- One of two equal side plates that hold a folding steering tiller on top of its column.
- Datum: the tiller's pin; sizes are (forward, up).
- The column is a 50 mm tube that ends 52 mm below the datum. The plates stand against its two sides.
- The 45 mm tiller tube swings between them on a 16 mm pin.
- Two 12 mm stop pins are pressed in at (0.2, -42.9) and (37.6, 20.6). The tiller's tail meets each 32 mm along from the pin.
- An M12 x 1 proximity switch at (51.7, -30.5) watches the flag, a flat bar welded on the end of the tail.
- A 250 N gas spring is screwed on with M8 at (-45, -80).
- An operator may lean on the handles with 300 N, 0.5 m from the pin.
- Outdoors, hand-operated all day; 40 a year.

Five things have to keep their places round one pin, and a flat plate does that best. It is laser-cut from 8 mm S355, with an outline drawn like a string round the holes.

The stops press hardest on the plate. 300 N at 0.5 m, on a lever of 32 mm, presses on a stop pin with 4.7 kN. Each plate takes half, on 12 x 8 mm: 24 MPa. There is 12 mm of steel outside the outer stop's hole.

The 8 mm also gives the gas spring's M8 screw one diameter of thread, and holds the switch in its own thread so that its gap can be set by turning.

The plate runs down about 50 mm beside the column for the welds. The holes for the pin and the two stops are reamed in line through both plates after welding, because the heat would pull two finished holes apart. Both plates have all the holes, so there is one part to stock.

The model, in FreeCAD:

```python
"""Tiller clevis."""

import math
import FreeCAD as App
import Part
from FreeCAD import Vector

DOWEL_SEAT = 0.03
CLEVIS_T, CLEVIS_Z = 8, 805
TILLER_Z, TILLER_ANGLE, TILLER_RANGE = 910, 48, 35
TILLER_D = 45
TILLER_PIN_D = 16
TILLER_STOP_D = 12
TILLER_STOP_ARM = 32
SWITCH_ARM = 60
SWITCH_D = 12
GAS_FOOT = (-45, -80)
UP = App.Rotation()


def seen(frame, point, other=UP):
    """A point (x, z) of one frame, in another."""
    p = (other.inverted() * frame).multVec(Vector(point[0], 0, point[1]))
    return [round(p.x, 4), round(p.z, 4)]


TILLER_STOPS = [seen(App.Rotation(Vector(0, 1, 0), TILLER_ANGLE - 90 - down), (side * (TILLER_D + TILLER_STOP_D) / 2, -TILLER_STOP_ARM)) for down, side in ((0, -1), (TILLER_RANGE, 1))]
TILLER_SWITCH = seen(App.Rotation(Vector(0, 1, 0), TILLER_ANGLE - 90 - TILLER_RANGE / 2), (0, -SWITCH_ARM))  # faces the flag in the middle of the tiller's swing


def around(*circles):
    """The outline of a string drawn anticlockwise round circles (x, y, radius) and sharp corners (x, y)."""
    rings = [(Vector(c[0], c[1], 0), c[2] if len(c) > 2 else 0) for c in circles]
    runs = []
    for (p, r), (q, s) in zip(rings, rings[1:] + rings[:1]):
        turn = App.Rotation(Vector(0, 0, 1), -math.degrees(math.acos((r - s) / (q - p).Length)))
        normal = turn.multVec((q - p).normalize())
        runs.append((p + normal * r, q + normal * s))
    edges = []
    for (start, end), (onward, _), (centre, radius) in zip(runs, runs[1:] + runs[:1], rings[1:] + rings[:1]):
        edges.append(Part.LineSegment(start, end).toShape())
        if radius:
            middle = centre + ((end - centre) + (onward - centre)).normalize() * radius
            edges.append(Part.Arc(end, middle, onward).toShape())
    return Part.Face(Part.Wire(edges))


def holes(points, diameter):
    """Through holes, square to the plane."""
    return [Part.makeCylinder(diameter / 2, CLEVIS_T + 2, Vector(x, y, -1)) for x, y in points]


plate = around((*GAS_FOOT, 17), (14, CLEVIS_Z - TILLER_Z + 10, 10), (*TILLER_SWITCH, 14), (*TILLER_STOPS[1], 18), (0, 22, 28)).extrude(Vector(0, 0, CLEVIS_T))
plate = plate.cut(
    holes([(0, 0)], TILLER_PIN_D)
    + holes(TILLER_STOPS, TILLER_STOP_D - DOWEL_SEAT)
    + holes([GAS_FOOT], 8)
    + holes([TILLER_SWITCH], SWITCH_D)
)

result = plate
Part.show(result)
```
